- In a robot's little finger, this part makes the middle joint bend whenever the knuckle bends.
- Both joints turn 90 degrees. With the finger straight they lie 30 mm apart along z; y points to the finger's back, and the knuckle is the datum.
- Near end: turns on a hardened 2.5 mm dowel at y −3.90, z −2.25.
- Far end: holds a bronze sleeve, 3 mm outside, centred at y 2.25, z 26.10.
- Load: up to 300 N of compression when the fingertip presses hardest, at up to 50 degrees of bend in each joint.
- It shares a channel with a spring on one side and a wire clip on the other; 1.8 mm is free between them.
- Dry laboratory; greased at assembly. 40 a year.

The two pivots are 6.15 mm apart in y and 28.35 mm in z, so the eyes need a spacing of 29.01 mm. That distance sets how the two joints follow each other, so the eyes are drilled and reamed in a jig after the outline has been cut by laser.

I use 1.52 mm stainless sheet, which fits the 1.8 mm space and needs no coating. The waist is 3 mm wide: 300 N over 3 × 1.52 mm is 66 MPa. Since the load is compression, buckling matters more. For a strip of this length with pinned ends Euler's formula gives about 2 kN, but that would be 450 MPa, and annealed 304 sheet yields at about 205 MPa. Johnson's formula, which allows for yield, gives 181 MPa or about 0.8 kN, 2.7 times the load.

Both eyes are 5 mm across. The far one is bored 3 mm for the sleeve and keeps 1 mm of metal round it. The near one is reamed 2.53 mm, so that it turns on its dowel with about two hundredths of a millimetre of play. Hollow radii of 2 mm lead from the eyes into the waist and avoid a notch.

The part in CadQuery (millimetres):

```python
"""Knuckle link 30, lying flat: the origin is the centre of the far eye, which holds the sleeve; x runs to the near eye, z through the thickness."""

import math
import cadquery as cq

ANCHOR_D = 2.5
ANCHOR_RUN = ANCHOR_D + 0.03
ANCHOR = (4.5, 210)
TAIL = (4.5, -60)
LINK_T, LINK_W, SLEEVE_EYE_R, SLEEVE_D = 1.52, 3, 2.5, 3


def polar(radius, angle, u=0, v=0):
    return u + radius * math.cos(math.radians(angle)), v + radius * math.sin(math.radians(angle))


def link_length(span, anchor, tail):
    return math.dist(polar(*anchor), polar(*tail, 0, span))


length = link_length(30, ANCHOR, TAIL)
waist = LINK_W / 2 + 2
a = math.sqrt((SLEEVE_EYE_R + 2) ** 2 - waist ** 2)
b = length - a

# where the hollow flanks, of radius 2, meet the eyes
u = a * SLEEVE_EYE_R / (SLEEVE_EYE_R + 2)
v = waist * SLEEVE_EYE_R / (SLEEVE_EYE_R + 2)

result = (
    cq.Workplane("XY")
    .moveTo(a, -LINK_W / 2)
    .lineTo(b, -LINK_W / 2)
    .tangentArcPoint((length - u, -v), relative=False)
    .threePointArc((length + SLEEVE_EYE_R, 0), (length - u, v))
    .tangentArcPoint((b, LINK_W / 2), relative=False)
    .lineTo(a, LINK_W / 2)
    .tangentArcPoint((u, v), relative=False)
    .threePointArc((-SLEEVE_EYE_R, 0), (u, -v))
    .tangentArcPoint((a, -LINK_W / 2), relative=False)
    .close()
    .moveTo(0, 0)
    .circle(SLEEVE_D / 2)
    .moveTo(length, 0)
    .circle(ANCHOR_RUN / 2)
    .extrude(LINK_T)
)
```
